The drone's battery slides in from the front on a tray. Two bearers under the tray, 35 mm either side of the middle, guide it and tie the body's frames together. Design the bearer; we need 120 a year.

Measured aft from the wing's leading edge, the frames stand at x = -165, -25, 55 and 278. Each is 6 mm thick and solid up to z = 242 where the bearer crosses it. The tray's underside runs at z = 250. On both sides of the frame at x = -25, and ahead of the one at x = 278, the tops of the landing-gear saddles at z = 238 meet the bearer from below.

The two packs weigh 9.05 kg together, are 290 mm long and reach back to x = 155 at most. In a pull-up they press with 3.5 times their weight, shared by both bearers. The body is dry inside, and the frames should find their spacing without a jig.

Notches can set the frame spacing, so I make the bearer one straight strip of 6 mm plywood, laser-cut with all four notches in place. It runs from x = -168 to 281, flush with the outer faces of the end frames.

Tray and saddles fix its height at 12 mm. Where it crosses a frame it is cut 4 mm deep from below and sits down over the frame, with 0.12 mm of glue room on each side. At the two end frames the notch is an open step with a shoulder on the inner side only, so nothing stops these frames from creeping outward: press a flat block against each end of the strip, to hold frame and strip flush while the glue sets. The top stays unbroken, so the tray slides without catching.

At 3.5 g each bearer takes 155 N over 290 mm, or 0.53 N/mm. The worst place is the longest bay, 217 mm clear, with the packs over its first 97 mm. Its front end takes 0.53 x 97 x 168.5 / 217 = 40 N, so the moment peaks at 40² / (2 x 0.53) = 1.5 N m. The full section sees 10 MPa. Even if the same moment acts at a notch, where 8 mm of height remains, it is 24 MPa, which plywood bears along its face grain.

The model, in build123d:

```python
"""Rail."""

from functools import cache
from build123d import *

BOND = 0.12
FRAME = 6
SEAM_X = -168
FRAME_X = (SEAM_X + FRAME / 2, -25, 55, 278)  # front, gear, main, rear
RAIL_Z = (238, 250)


def plate(sketch, thick):
    """A flat piece, symmetric about z = 0."""
    with BuildPart() as flat:
        extrude(sketch, thick / 2, both=True)
    return flat.part


RAIL_LAP = RAIL_Z[0] + 4


@cache
def make_rail():
    """Lies flat, y up; half-lapped into the frames."""
    with BuildSketch() as rail:
        with Locations(((SEAM_X + FRAME_X[3] + FRAME / 2) / 2, sum(RAIL_Z) / 2)):
            Rectangle(FRAME_X[3] + FRAME / 2 - SEAM_X, RAIL_Z[1] - RAIL_Z[0])
        with Locations(*((x, RAIL_Z[0]) for x in FRAME_X)):
            Rectangle(FRAME + 2 * BOND, 2 * (RAIL_LAP - RAIL_Z[0]), mode=Mode.SUBTRACT)
    return plate(rail.sketch, FRAME)


result = make_rail()
```
